Design the corner upright for the welded body frame of a fruit-picking robot. Three of the four corners use it, so 15 a year.

Heights count from its foot. It stands 536 mm high, from the body floor to the underside of the deck. On its two inner faces it meets 30 mm wide frame members: sills from 0 to 30, and top rails from 476 to 536. On its two outer faces lie 1.5 mm steel panels, which are taken off for service; at one corner, a door that needs no screws here replaces one panel. Each panel has 5.5 mm holes on the post's centre line at heights 26 and 488, for M5 x 12 screws. At another corner, a 25 mm square deck tube also meets each outer face, from 511 to 536.

Four arm slides on the deck can brake together with 500 N each, which puts 500 N sideways on the top of each post. The weight above is small beside that. Expect dew and dust.

The frame members are 30 mm wide, so a 30 x 30 mm square tube lies flush with them and gives both panels a flat seat. Mild steel welds readily to the rest of the frame.

Sideways load decides the wall. Between sill and rail the post is free over 446 mm and held at both ends, so 500 N bends it with 500 x 446/2 = 111,500 N·mm. A 2 mm wall has a section modulus of 1,960 mm³, which gives 57 MPa: ample, and still thick enough to weld easily.

It is too thin for a lasting M5 thread, so 7 mm holes take rivet nuts, two on each outer face; those at the door stay empty. The nuts of both faces sit at the same height. At 11 mm long they pass each other inside the tube with 0.5 mm to spare, so longer nuts must not be used. Work on the post is one saw cut at each end and four holes. It is powder coated with the frame.

The part in OpenSCAD (millimetres):

```openscad
// Post.

$fn = 96;

RIVET_NUT_D = 7;
HULL_TOP = 395;
FLOOR_T = 2;
DECK_T = 2;
DECK = 935;
TUBE = 30;
TUBE_WALL = 2;
SILL_Z = HULL_TOP + FLOOR_T;
FRAME_TOP = DECK - DECK_T;
PANEL_SCREW_Z = [423, 885];

end_screws = PANEL_SCREW_Z;
side_screws = PANEL_SCREW_Z;

eps = 0.01;

// Rectangular tube, standing on z = 0.
module box_tube(w, h, length, wall = TUBE_WALL) {
    linear_extrude(length)
        difference() {
            offset(r = wall) square([w - 2 * wall, h - 2 * wall], center = true);
            square([w - 2 * wall, h - 2 * wall], center = true);
        }
}

// Hole along +z, open at both ends.
module drill(d, depth) {
    translate([0, 0, -eps]) cylinder(d = d, h = depth + 2 * eps);
}

difference() {
    box_tube(TUBE, TUBE, FRAME_TOP - SILL_Z);

    // front wall
    for (z = end_screws)
        translate([0, -TUBE / 2, z - SILL_Z])
            rotate([-90, 0, 0])
                drill(RIVET_NUT_D, TUBE_WALL);

    // left wall
    for (z = side_screws)
        translate([-TUBE / 2, 0, z - SILL_Z])
            rotate([0, 90, 0])
                drill(RIVET_NUT_D, TUBE_WALL);
}
```
